- Closes a pocket clip that turns on a 2 mm pin, and must still do so after years of daily use in rain and sweat.
- Datum: the pin's axis.
- Case side: a flat seat 3.15 mm from the axis.
- Clip side: a flat seat 3.15 mm from the axis on the other side, tilted by 5° when closed, so the seats spread away from the pin. Both reach 13 mm out on the thumb's side.
- Width between the walls of the seats: 7 mm.
- Torque: about 100 N·mm closed, for 4.5 N at a jaw 23 mm away. The clip opens by a further 11.4°.
- One per product, 30,000 a year.

A torsion spring round the pin fits this space. I coil it from 1.1 mm stainless 301 spring wire, which stands sweat without plating.

The mean diameter is 4.4 mm, an index of 4. That gives 5.5 mm outside, within the seats, and 3.3 mm inside, loose on the pin. About 4.5 turns make it 6.3 mm wide, inside the 7 mm. Both legs are 12 mm long and spread 2° and 7° to meet their seats near the ends. That is the shape in the closed clip, and the program draws it so. Free, the legs must stand 30° wider, 39° apart, or there is no preload.

With the legs' share counted, the rate is about 196 N·mm per radian. A preload of 30° gives 103 N·mm closed, and 41.4° gives 142 N·mm open. The worst stress, on the inside of the coil, is then 1.23 x 32 x 142 / (π x 1.1³) = 1,340 MPa. That is 74% of the roughly 1,800 MPa strength of such wire, and a stress-relieved stainless torsion spring takes a set from about 60%, 1,080 MPa. So the maker must preset each spring, winding it up past 41.4° before delivery, which lifts the limit to about 80%, 1,440 MPa. The 39° between the free legs holds after presetting.

CAD program (FreeCAD, mm):

```python
"""Clip spring, drawn as it sits in the closed clip.

Free, its legs stand 39 degrees apart, not the 9 drawn here.
"""

import FreeCAD as App
import Part
from FreeCAD import Vector

CLIP_TILT = 5
WIRE = 1.1
COIL_R = 2.2
COILS = 4
COIL_PITCH = 1.15
LEG = 12
LEG_SPREAD = (2, CLIP_TILT + 2)


def spring_wrap():
    return 360 * COILS + 180 - sum(LEG_SPREAD)


# Wound about z
coil = Part.makeHelix(COIL_PITCH, COIL_PITCH * spring_wrap() / 360, COIL_R)
helix = coil.Edges[0]
start, finish = helix.ParameterRange
section = Part.Circle(helix.valueAt(start), helix.tangentAt(start), WIRE / 2)
spring = Part.Wire(coil.Edges).makePipeShell([Part.Wire(section.toShape())], True, True)

for end, way in ((start, -1), (finish, 1)):
    tangent = helix.tangentAt(end)
    leg = Vector(tangent.x, tangent.y, 0).normalize() * way
    spring = spring.fuse(
        Part.makeCylinder(WIRE / 2 - 0.01, LEG + 0.1, helix.valueAt(end) - leg * 0.1, leg)
    )

result = spring
Part.show(result)
```
